- Cross-piece that carries half of a 184 kg transformer core, beneath one outer leg.
- Datum: the level underside of two steel channels that run along the core at front and rear. The core's mid-depth is the centre.
- The channels' flanges cover 70 to 140 from the centre, are 4 mm thick and have holes for M10 at ±107.
- Between the channels an insulating pad, 40 wide, 138 long and 13 high, rests on the cross-piece and bears the core. It needs a flat seat at the level of the flanges' underside.
- Below lies a cable space 110 high, which should be kept as free as possible. Nuts are tightened from there.
- Sagging would take the pad away from the core.
- 600 a year, from a sheet-metal shop.

The cross-piece spans 214 mm between its bolts and carries 184 × 9.81 / 2 = 903 N, spread over the pad's 138 mm. The bending moment is 451 × (107 − 34.5) = 33 N m.

A flat 4 mm strip of the same width would reach 33,000 / (56 × 4² / 6) = 220 MPa and sag by about 2 mm. Folding its edges down makes a channel with a section modulus of 1.3 cm³. The stress falls to 25 MPa, and the sag to a few hundredths of a millimetre.

So it is a channel, open downward, laser-cut from 4 mm S235, bent and painted. It is 56 wide: the outer bends take 8 mm at each side and leave exactly 40 flat for the pad. At 26 high it still leaves 84 mm of the cable space.

The length is 250, 18 mm past each bolt. The holes are 11 mm for M10, and the nuts sit inside the channel, where a socket reaches them from below.

The model, in CadQuery:

```python
"""Core saddle. Channel, open downward, that is bolted under the two steel channels along the core and carries the core beneath an outer leg."""

import cadquery as cq

CLEAR = {4: 4.5, 6: 6.6, 8: 9, 10: 11, 12: 13.5}
FRAME_T = 4
FLANGE_HOLE_Y = 107  # the holes in the steel channels' flanges, from the core's mid-depth
SADDLE_W = 56
SADDLE_H = 26
SADDLE_L = 250

# the inside radius of the bends is the sheet's thickness
inside = (
    cq.Workplane("XY", origin=(0, 0, -SADDLE_H))
    .box(SADDLE_W - 2 * FRAME_T, SADDLE_L, SADDLE_H - FRAME_T, centered=(True, True, False))
    .edges("|Y and >Z")
    .fillet(FRAME_T)
)

saddle = (
    cq.Workplane("XY", origin=(0, 0, -SADDLE_H))
    .box(SADDLE_W, SADDLE_L, SADDLE_H, centered=(True, True, False))
    .edges("|Y and >Z")
    .fillet(2 * FRAME_T)
    .cut(inside)
    .faces(">Z")
    .workplane(origin=(0, 0, 0))
    .pushPoints([(0, -FLANGE_HOLE_Y), (0, FLANGE_HOLE_Y)])
    .hole(CLEAR[10])
)

result = saddle
```
